- Job: closes the front of a palletizing cell's steel base and hides the weld between its deck and its front tube. Shoes and pallet trucks knock it, so users must be able to replace it.
- Datum: the base's top surface and its middle.
- Behind it is one flush face, 1,170 mm wide over the end caps. The deck's edge takes the first 20 mm down. Below it is a tube with 10 mm wall, which ends 110 mm down.
- The tube's corners are rounded. Its face is flat from 32 to 98 mm down and may be drilled and tapped there.
- Foot pads under the tube stand 7 mm behind its front face.
- Load: knocks only. Indoors, dry.
- 150 a year.

A flat cover that has to survive kicks and come off again suggests plain plate with screws, not a welded skirt. I take 3 mm S235, laser-cut and powder-coated.

It is 1,170 mm wide, so it ends flush with the caps. At 118 mm high it starts level with the deck and hangs 8 mm below the tube, which hides the lower edge too; the foot pads are far enough back for that.

Eleven 4.5 mm holes for M4 screws run in one row, 94 mm below the top. There the thread lies on the tube's flat face, clear of its rounded corner. An M4 × 10 leaves 7 mm in the 10 mm wall. The spacing is 160 to 168 mm over most of the width and closer at the ends.

The plate is too long to tumble, so its outer edges get a 0.3 mm break at the bench before coating.

The part in CadQuery (millimetres):

```python
"""Front apron, drawn lying on its back. x runs across the base from its middle, y upwards from 59 mm below the base's top surface, and z forwards from the tube's face.
DECK_TOP and APRON_SCREW_Z are heights above the floor."""

import cadquery as cq

CLEAR = {3: 3.4, 4: 4.5, 5: 5.5, 6: 6.6, 8: 9, 10: 11, 12: 13.5, 16: 17.5}
CROSSBAR_HALF = 585
DECK_TOP = 250
SKIRT_T = 3
APRON_H = 118
EDGE_BREAK = 0.3  # on the outer edges of both faces, made at the bench before the powder; the holes get none
APRON_SCREW_Y = (-568, -538, -490, -322, -160, 0, 160, 322, 490, 538, 568)
APRON_SCREW_Z = 156  # clear of the tube's corner

result = (
    cq.Workplane("XY")
    .box(2 * CROSSBAR_HALF, APRON_H, SKIRT_T, centered=(True, True, False))
    .edges("|Z")
    .fillet(1)
    .faces("|Z")
    .edges()
    .chamfer(EDGE_BREAK)
    .faces(">Z")
    .workplane(origin=(0, 0, 0))
    .pushPoints([(y, APRON_SCREW_Z - DECK_TOP + APRON_H / 2) for y in APRON_SCREW_Y])
    .hole(CLEAR[4])
)
```
